A falling rack would rush a clock's strike. It spins a star wheel, and the piece wanted here is rocked by that wheel's teeth, so that its inertia slows the fall.

Datum: the rocking axis, with the star wheel's axis 12.4 mm below.
- The star wheel has 20 pointed teeth with rounded tips. It is 20.0 mm across the tips, 17.2 mm at the roots and 1 mm thick. It turns both ways, with about 0.3 N mm.
- The arbor's seat is 2.02 mm thick and ends at a 3 mm shoulder; the two pieces then lie in one plane.
- Two brass weights of 4.6 g, 11 mm across, have spigots 2.03 mm thick and 1 mm long. Taken as points, they must give about 1,900 g mm².
- Level with the axis, weights included, there is room for 20.5 mm to each side. It may rock 8° each way.

The teeth knock it about six times a blow, for years. Yearly quantity: 10,000.

The inertia fixes the arms: 2 × 4.6 × 14.5² = 1,930 g mm². With the weights 14.5 mm out, their rims reach 20 mm, inside the room allowed. The arms are 2.5 mm wide and end in 5 mm eyes.

Two pallets hang toward the star wheel. Their noses stand 63° apart about its axis, which is 3.5 tooth pitches, so one meets a tooth while the other faces a gap. Each push on one nose sends the other in, and the piece must reverse at every half pitch.

The noses are round, of 0.5 mm radius, and the piece is symmetrical, since the wheel also turns backward. They reach in to 9.65 mm from the wheel's axis, about 0.3 mm inside the tips and well clear of the roots.

Tempered spring steel strip, 1 mm thick, resists the knocking. It is blanked, and its edges are polished. All three holes are reamed to 2.01 mm for light press fits, because hard steel hardly yields.

The part in OpenSCAD (millimetres):

```openscad
// Verge. Two round-nosed pallets that the star wheel, toward -y, pushes in turn, and two arms for the weights that slow it.

$fn = 96;

LIGHT_PRESS = 0.02;
WHEEL_T = 1;
WHEEL_BORE = 2;
HARD_BORE = WHEEL_BORE + LIGHT_PRESS / 2;

function polar(radius, angle) = radius * [cos(angle), sin(angle)];

STAR_TEETH = 20;
VERGE_DISTANCE = 12.4;
VERGE_SPAN = 3.5;
VERGE_R = 10.15;
VERGE_NOSE = 0.5;
BALANCE_ENDS = [for (x = [-14.5, 14.5]) [x, 0]];

way = 90 - VERGE_SPAN * 180 / STAR_TEETH;
flare = 18;
nose = [0, -VERGE_DISTANCE] + polar(VERGE_R, way);
steps = 40;
tip = [
    for (i = [0 : steps])
        nose + polar(VERGE_NOSE, way + 90 + flare + i * (180 - 2 * flare) / steps)
];

// Where the flank that leaves end at this angle meets the x axis
function root(end, angle) = end + polar(-end.y / sin(angle), angle);

roots = [root(tip[0], way + flare), root(tip[steps], way - flare)];

module pallet() {
    polygon(concat(tip, [roots[1], roots[0]]));
}

module arms() {
    square([2 * BALANCE_ENDS[1].x, 2.5], center = true);
}

module hub() {
    circle(r = 2.1);
}

module ends() {
    for (p = BALANCE_ENDS)
        translate(p) circle(r = 2.5);
}

linear_extrude(height = WHEEL_T)
    difference() {
        union() {
            arms();
            hub();
            ends();
            pallet();
            mirror([1, 0]) pallet();
        }
        for (p = concat([[0, 0]], BALANCE_ENDS))
            translate(p) circle(d = HARD_BORE);
    }
```
